If a robot's shoulder overruns at full speed, this pin under the swinging link has to strike a soft aluminium buffer and crush it. It is held in a blind 24 H7 seat, 25 mm deep, in a 40 mm boss of the cast aluminium link, 86 mm from the shoulder axis; there is no room for a screw from above. Below the link's underside, the buffer spans from 1 to 9 mm down and is 14 mm wide, and its end will be hollowed to suit your pin. A sheet-metal roof lies 15 mm down. The blow peaks at about 22 kN, sideways, and the pin must survive it and stay put. Assembly has a 30 kN bench press. Plan for 1,500 a year in dry rooms.

A thread would be the weakest place for a sideways blow, so the pin is pressed in. The shank is 24.06 h7, which gives 0.018 to 0.06 mm of grip in the seat; I estimate 17 kN to press the tightest pair, within the bench press. A 1.5 mm tapered lead starts it straight, and a 4 mm bore right through lets air out of the blind seat.

The nose is 16 mm in diameter and 10 mm long, so it covers the buffer's full height and stays 5 mm above the roof. The step up to the shank lies flush with the link.

The blow acts 5 mm below the nose's root: 22 kN × 5 mm / 400 mm³ = 275 MPa in bending, with 117 MPa in shear. Bar of 42CrMo4, sold quenched and tempered, yields at about 750 MPa. An R0.8 fillet eases the root. The bolt is turned, tumbled and blackened.

The part in CadQuery (millimetres):

```python
"""Stop bolt. Turned from bar that is sold quenched and tempered, 30 HRC. Its bore lets the air out of the blind seat."""

import cadquery as cq

LEAD_IN = 0.5
STOP_BOLT_D, STOP_BOLT_L, STOP_BOLT_GRIP, STOP_BOLT_LEAD, STOP_BOLT_VENT = 24, 25, 0.06, 1.5, 4  # its shank stands on the floor of a 24 H7 seat
STOP_NOSE_D, STOP_NOSE_H, STOP_NOSE_ROOT_R = 16, 10, 0.8


def stop_bolt_profile():
    """From the shank's end to the nose's; the step at z = 0 lies flush with the link's underside."""
    c, vent, shank, nose = LEAD_IN, STOP_BOLT_VENT / 2, (STOP_BOLT_D + STOP_BOLT_GRIP) / 2, STOP_NOSE_D / 2
    return [(vent, STOP_BOLT_L), (shank - c, STOP_BOLT_L), (shank, STOP_BOLT_L - STOP_BOLT_LEAD), (shank, 0),
            (nose, 0), (nose, c - STOP_NOSE_H), (nose - c, -STOP_NOSE_H), (vent, -STOP_NOSE_H)]


nose_reach = STOP_NOSE_D / 2 + 1

result = (
    cq.Workplane("XZ")
    .polyline(stop_bolt_profile())
    .close()
    .revolve(360, (0, 0, 0), (0, 1, 0))
    .edges(cq.selectors.BoxSelector((-nose_reach, -nose_reach, -0.1), (nose_reach, nose_reach, 0.1), boundingbox=True))
    .fillet(STOP_NOSE_ROOT_R)
)
```
